When a gripper closes, its screw is pulled toward the base with up to 815 N. This part holds the screw's bearing and passes the pull to the two pins on which the fingers pivot.

Datum: the screw's axis, with Z = 0 at the pins' height and Z pointing to the fingertips.
- Pins: 5 mm, along Y, at X ±16. At full pull with the jaws shut, the fingers' links also press each pin outward with about 800 N.
- Bearing: 6 × 17 × 9 mm, from Z −7.5 to 1.5. A cap with an M18 × 1 thread clamps it from above, and needs 5.5 mm of thread room. The screw's 9 mm collar turns just below the bearing.
- Two 4 mm guide rods at Y ±14 come from below and end at Z −6. They are fixed here and guide the nut.

The body leaves 21.2 mm between its bosses at the pins. Keep within X ±23 and above Z −13.4, where the nut stops. Splash reaches it. 600 a year.

The pull runs from bearing to pins, so both sit in one solid block, 42 mm long and 21 mm thick, which leaves 0.1 mm to each boss. The bearing rests on a shoulder with a 14 mm hole: 815 N over 73 mm² is 11 MPa. Each pin takes half the pull, 408 N, and the 800 N outward, together √(408² + 800²) = 898 N. Over the full thickness that is 898 / (5 × 21) = 9 MPa.

The thin place is beside the cap's thread, where 1.5 mm of wall remains. That is why I choose 7075-T6, black anodised.

Two arms, 9 mm wide and 8 mm thick, reach out to the guide rods. The rods are pressed in 6.5 mm to a shoulder, and a 2.5 mm hole behind each lets a punch drive it out.

It is milled. Bearing seat and thread share a set-up, so the cap clamps the ring squarely. The underside stops at Z −12.5, 0.9 mm clear of the nut.

The model, in OpenSCAD:

```openscad
// Thrust block. Z counts from the gripper's mounting face, so the pins, the brief's Z = 0, lie at Z = 106.

$fn = 96;
eps = 0.01;

TIGHT = 0.02;
EDGE = 0.4;  // broken edges and lead-ins
FINE_EDGE = 0.3;
CORNER_R = 3.2;
A = [16, 106];
PIN_D = 5;
GUIDE_Y = 14;
GUIDE_D = 4;
GUIDE_L = 58;
GUIDE_Z = 42;
ARM_W = 9;
KNOCK_OUT_D = 2.5;  // behind a guide rod's shoulder
BLOCK_X = 21;
BLOCK_Y = 10.5;
BLOCK_Z = [93.5, 113];
BLOCK_ARM_Z = 101.5;
BLOCK_HOLE = 9.6;
THRUST_BEARING = [6, 17, 9];  // 30/6-2RS
THRUST_Z = 98.5;
BEARING_SHOULDER = 14;
THRUST_TOP = THRUST_Z + THRUST_BEARING[2];
RETAINER_THREAD = 18;

low = BLOCK_Z[0];
high = BLOCK_Z[1];

module rounded_rectangle(x, y, r) {
    offset(r = r) square([x - 2 * r, y - 2 * r], center = true);
}

// A hole down from Z = 0, with a 45 degree lead-in.
module bore(d, depth, lead_in = 0) {
    rotate_extrude()
        polygon([
            [0, -depth],
            [d / 2, -depth],
            [d / 2, -lead_in],
            [d / 2 + lead_in + eps, eps],
            [0, eps]
        ]);
}

// An arm to each guide rod, flared where it meets the block.
module arms_outline() {
    arm = ARM_W / 2;
    flare = [arm + CORNER_R, BLOCK_Y + CORNER_R];

    rounded_rectangle(ARM_W, 2 * (GUIDE_Y + arm), arm - 0.5);
    difference() {
        square(2 * flare, center = true);
        for (x = [-1, 1], y = [-1, 1])
            translate([x * flare[0], y * flare[1]]) circle(r = CORNER_R);
    }
}

difference() {
    translate([0, 0, low]) {
        linear_extrude(BLOCK_ARM_Z - low) arms_outline();
        linear_extrude(high - low) rounded_rectangle(2 * BLOCK_X, 2 * BLOCK_Y, 1);
    }

    translate([0, 0, high]) {
        bore(RETAINER_THREAD, high - THRUST_TOP, FINE_EDGE);
        bore(THRUST_BEARING[1], high - THRUST_Z);
        bore(BEARING_SHOULDER, high - THRUST_Z + 1);
        bore(BLOCK_HOLE, high - low + eps);
    }

    for (y = [-GUIDE_Y, GUIDE_Y])
        translate([0, y, low]) rotate([180, 0, 0]) {
            bore(GUIDE_D - TIGHT, GUIDE_Z + GUIDE_L - low, EDGE);
            bore(KNOCK_OUT_D, BLOCK_ARM_Z - low + eps);
        }

    for (x = [-A[0], A[0]])
        translate([x, BLOCK_Y, A[1]]) rotate([-90, 0, 0])
            bore(PIN_D, 2 * BLOCK_Y + eps, EDGE);
}
```
